This part closes the back of a 70 mm pressure tube in an underwater drone, at 1.0 MPa, and lets ten leads in. Its shoulder on the tube's end is z = 0, z outward, x up. The tube's bore is 67.2 mm down to z = -5.8, then 66.4 mm from -7.1 to -19; three M2.5 screws enter at z = -4, at 72°, 180° and 288° from x. Ribs of the drone's shell, close outside the tube, end at z = -0.4 and stop the cap by its flange, which overhangs the tube. Each lead's plug has an 11.9 mm shank with O-rings of 1.5 mm cord, and a collar 13.8 x 2 mm. Its mating insert has a 13.4 mm flange that seats 14 mm inside the collar's face. Two M8 fittings with 12 mm flanges, and a plate that retains the plugs, with M3 screws at x -5, y ±12.5, also go on it. Inside, a tray meets it at z = -7 with M2.5 screws at x 5, y ±7.5. Salt water outside; 3,000 yearly.

Ten 13.8 mm collars in a ring need a circle of at least 13.8/sin 18° = 44.7 mm. I take 46 mm, which spaces them 14.2 mm apart and leaves the middle for the two M8 fittings. The inserts' flanges then reach 59.4 mm, so the cup behind the floor is 60 mm.

The inserts set the floor's thickness at 14 mm. As a plain disc, borne by the tube's end at a radius of 34 mm, it would see 1.24 x 1.0 x (34/14)² = 7.3 MPa. Between the sockets' flared mouths only 1.5 mm in 14.2 is left, which raises that to about 69 MPa, well within 6061-T6.

The 12 mm sockets flare to 12.7 mm to lead the O-rings in. A central boss 2.1 mm high carries the retaining plate 0.1 mm clear of the collars. Round the plug, two grooves of 63.2 mm squeeze 2 mm cord by 20%. Tray and plate screws go into blind holes, so none opens a leak path.

It is turned from bar, the sockets are drilled and reamed, the rest is drilled in a jig, and it is anodised.

CAD program (OpenSCAD, mm):

```openscad
// Rear cap. z = 0 is its shoulder.

$fn = 96;
eps = 0.01;

SIDES = [1, -1];  // port, starboard
GLAND = 1.6;  // for 2 mm cord
GROOVE_W = 2.7;
HULL_D = 70;
HULL_SEAL = 66.4;
PLUG_L = 18;
PLUG_PLAY = 0.1;
PLUG_SCREW = 4;
PLUG_RINGS = [10, 14.5];
HULL_SCREWS = [72, 180, 288];
// a tube is wider up to past its screw holes, whose edges would cut the O-rings
MOUTH = 0.8;
MOUTH_PAST = 1.8;
RAMP = 1.3;
CAP_D = 74;
CAP_FLANGE = 7;
CAP_T = 14;
CAP_CUP = 60;
FITTING_D = 8;
CAP_FITTINGS = [9.5, -4];  // sensor, test
SOCKET_D = 12;
SOCKET_PCD = 46;
SOCKET_MOUTH = 12.7;
SOCKETS = [for (k = [0:4], s = SIDES) s * (18 + 36 * k)];  // degrees from the top
COLLAR_T = 2;
HUMP_D = 31.6;  // the rear cap's boss, which carries the keeper
HUMP_H = COLLAR_T + 0.1;
KEEPER_SCREWS = [[-5, 12.5], [-5, -12.5]];
TRAY_SCREWS = [[7.5, 5], [-7.5, 5]];

TAP_DRILL = [[2.5, 2.05], [3, 2.5]];
PITCH = [[2.5, 0.45], [3, 0.5]];

PLUG_D = HULL_SEAL - PLUG_PLAY;
CASE_SCREW_DEPTH = 5;  // tapped M2.5
LAND_END = PLUG_SCREW + MOUTH_PAST - 0.2;
HUMP_Z = CAP_FLANGE + HUMP_H;
SOCKET_RAMP = (SOCKET_MOUTH - SOCKET_D) / 2 / tan(30);  // leads the O-rings in
KEEPER_SCREW_DEPTH = 7;  // tapped M3


function toward(p, q, l) = p + l * (q - p) / norm(q - p);

// A half section from corners [diameter, z] or [diameter, z, chamfer].
function half(corners) =
    let (n = len(corners), plain = [for (c = corners) [c[0] / 2, c[1]]])
    [for (k = [0:n - 1])
        let (c = corners[k], p = plain[k])
        each len(c) > 2
            ? [toward(p, plain[(k + n - 1) % n], c[2]), toward(p, plain[(k + 1) % n], c[2])]
            : [p]];

// A ring between two diameters, centred on z.
module groove(d0, d1, z, width) {
    rotate_extrude($fn = 180)
        translate([d0 / 2, z - width / 2])
            square([(d1 - d0) / 2, width]);
}

// A drilled hole with its point, down from the origin.
module drilled(d, depth) {
    translate([0, 0, -depth]) cylinder(d = d, h = depth + eps);
    translate([0, 0, -depth - 0.3 * d]) cylinder(r1 = 0, r2 = d / 2, h = 0.3 * d);
}

// A blind tapped hole, drilled two pitches deeper.
module tapped(d, depth) {
    translate([0, 0, -depth]) cylinder(d = d, h = depth + eps);
    drilled(lookup(d, TAP_DRILL), depth + 2 * lookup(d, PITCH));
}

// Places on a diameter, with z pointing outward.
module radial(d, z, angles) {
    for (a = angles)
        rotate([0, 0, a]) translate([d / 2, 0, z]) rotate([0, 90, 0]) children();
}

// A through hole for a socket, down from the cap's face.
module socket() {
    translate([0, 0, -CAP_T - eps]) cylinder(d = SOCKET_D, h = CAP_T + 2 * eps);
    translate([0, 0, -SOCKET_RAMP])
        cylinder(r1 = SOCKET_D / 2, r2 = SOCKET_MOUTH / 2 + eps * tan(30), h = SOCKET_RAMP + eps);
}

difference() {
    rotate_extrude($fn = 180)
        polygon(half([
            [0, HUMP_Z],
            [0, CAP_FLANGE - CAP_T],
            [CAP_CUP, CAP_FLANGE - CAP_T],
            [CAP_CUP, -PLUG_L, 0.4],
            [PLUG_D, -PLUG_L, 0.6],
            // from the diameter that carries the O-rings over the screw land to the shoulder
            [PLUG_D, -LAND_END - RAMP],
            [PLUG_D + MOUTH, -LAND_END],
            [PLUG_D + MOUTH, 0],
            [CAP_D, 0, 0.3],
            [CAP_D, CAP_FLANGE, 0.5],
            [HUMP_D, CAP_FLANGE],
            [HUMP_D, HUMP_Z, 0.3]
        ]));

    for (z = PLUG_RINGS)
        groove(HULL_SEAL - 2 * GLAND, HULL_D, -z, GROOVE_W);

    radial(PLUG_D + MOUTH, -PLUG_SCREW, HULL_SCREWS)
        tapped(2.5, CASE_SCREW_DEPTH);

    // blind, in the cap's floor
    for (p = TRAY_SCREWS)
        translate([p[1], p[0], CAP_FLANGE - CAP_T]) rotate([180, 0, 0])
            tapped(2.5, CASE_SCREW_DEPTH + 0.5);

    for (a = SOCKETS)
        rotate([0, 0, a]) translate([SOCKET_PCD / 2, 0, CAP_FLANGE])
            socket();

    for (x = CAP_FITTINGS)
        translate([x, 0, CAP_FLANGE - CAP_T - eps])
            cylinder(d = FITTING_D, h = CAP_T + HUMP_H + 2 * eps);

    for (p = KEEPER_SCREWS)
        translate([p[0], p[1], HUMP_Z])
            tapped(3, KEEPER_SCREW_DEPTH);
}
```
